We need the bottom member of a walker's side frame, the piece that joins its two casters and carries everything above. Measure from the front caster's axis.

- The rear caster's axis is 788 mm behind. Both have M12 x 20 stems that enter from below, each into a threaded block that we make to suit the rail and slide in from its end.
- Two uprights of 50 x 25 flat-oval tube, 50 mm across the walker, are welded on top at 550 and 730 mm. Their feet are cut to fit your section.
- A sloping brace of the same tube is welded on top at 78 mm, and closed at its upper end by another weld.

One side can carry 940 N, at worst all of it at the 550 mm upright. The walker lives indoors and is wiped with disinfectant. We build 200 rails a year.

With 940 N at the front upright and the casters as supports, the bending moment is 940 x 550 x 238 / 788 = 156 N m. I choose flat-oval S235 tube, 50 x 25 with a 2 mm wall, laid flat so that the 50 mm uprights sit on its full width. Lying flat it has 1,830 mm³, so the stress is 85 MPa even without help from the brace.

It is sawn to 828 mm, which leaves 20 mm beyond each caster axis. The ends stay square and open for the threaded blocks.

The caster holes are 13 mm and go through the lower wall only, so the top stays closed. One 5 mm hole in the top wall, at 78 mm, vents the brace while it is welded shut. Powder coat goes on after welding.

The part in FreeCAD (millimetres):

```python
"""Base rail. y runs rearward from the axis of the front upright, so the front caster's axis is at y = -550; z runs up from the middle of the tube."""

import FreeCAD as App
import Part
from FreeCAD import Vector

CLEAR = {3: 3.4, 4: 4.5, 5: 5.5, 6: 6.6, 8: 9.0, 10: 11.0, 12: 13.0}

OVAL_W, OVAL_H, OVAL_WALL = 50, 25, 2  # flat-oval steel tube
CASTER_Y = (-550, 238)
RAIL_END = 20
RAIL_Y = (CASTER_Y[0] - RAIL_END, CASTER_Y[1] + RAIL_END)
BRACE_FOOT_Y = -472


def oval_bar(wide, high, start, end):
    """A solid flat-oval bar along y, between two coordinates."""
    radius = high / 2
    flat = wide / 2 - radius
    wire = Part.Wire([
        Part.LineSegment(Vector(-flat, start, -radius), Vector(flat, start, -radius)).toShape(),
        Part.Arc(Vector(flat, start, -radius), Vector(wide / 2, start, 0), Vector(flat, start, radius)).toShape(),
        Part.LineSegment(Vector(flat, start, radius), Vector(-flat, start, radius)).toShape(),
        Part.Arc(Vector(-flat, start, radius), Vector(-wide / 2, start, 0), Vector(-flat, start, -radius)).toShape(),
    ])
    return Part.Face(wire).extrude(Vector(0, end - start, 0))


part = oval_bar(OVAL_W, OVAL_H, *RAIL_Y).cut(oval_bar(OVAL_W - 2 * OVAL_WALL, OVAL_H - 2 * OVAL_WALL, *RAIL_Y))
for y in CASTER_Y:
    part = part.cut(Part.makeCylinder(CLEAR[12] / 2, OVAL_H, Vector(0, y, -OVAL_H)))
part = part.cut(Part.makeCylinder(5 / 2, OVAL_H, Vector(0, BRACE_FOOT_Y, 0)))  # vents the brace

result = part
Part.show(result)
```
